A glove's hand band has to be hooked and unhooked by a helper every day. Please design the button it hooks on.

The button sits in a soft silicone plate on the back of the hand. Taking the plate's skin face as zero, the plate reaches to 4.7 mm and is cast round the button. The band then lies from 4.7 to 6.7 mm. It is silicone too, with a 6 mm hole in a ring 14.5 mm across. A second button stands 15.5 mm away.

The button must not pull out of the plate when the band is stretched over it by hand, and nothing may stand out on the skin side. It meets sweat and soapy water. We need 200 a year.

Two soft sheets have to be held by one small, smooth body, which suits turning from bar. I choose 316L stainless, because the foot's bare face lies against the skin. 303 cuts more cleanly, but the sulphur that makes it do so also lets sweat draw nickel from it, and that can exceed the 0.5 µg/cm² a week allowed in Europe for lasting skin contact and cause a rash. 316L stays under that limit and turns well enough at this size. It also resists sweat better than 303, and needs only rinsing.

The foot is 8 mm across and 0.8 thick, with its face level with the plate's skin side. Its rim reaches 1.1 mm beyond the shank all round, so the cast silicone locks over it.

The shank is 5.8 mm in diameter and passes the band's 6 mm hole with 0.2 mm to spare. It ends at 6.7 mm, exactly the plate and the band together, so the band lies snug under the head.

The head is 9.5 mm across and 1.2 thick. It covers the hole's edge by 1.75 mm, yet the silicone ring can still be stretched over it. A 0.5 mm chamfer on its outer edge eases hooking. The whole stud is 7.9 mm high.

The model, in CadQuery:

```python
"""Back stud, turned from 316L stainless: its foot lies against the skin."""

import cadquery as cq

BAND_T = 2
BACK_STUD = dict(foot=8, shank=5.8, head=9.5, foot_t=0.8, head_t=1.2)
STUD_PAD_T = 4.7


def back_stud_outline():
    s = BACK_STUD
    under = STUD_PAD_T + BAND_T
    return [(0, 0), (s["foot"] / 2, 0), (s["foot"] / 2, s["foot_t"]), (s["shank"] / 2, s["foot_t"]), (s["shank"] / 2, under), (s["head"] / 2, under),
            (s["head"] / 2, under + s["head_t"] - 0.5), (s["head"] / 2 - 0.5, under + s["head_t"]), (0, under + s["head_t"])]


outline = back_stud_outline()

result = cq.Workplane("XZ").polyline(outline).close().revolve(360, (0, 0), (0, 1))
```
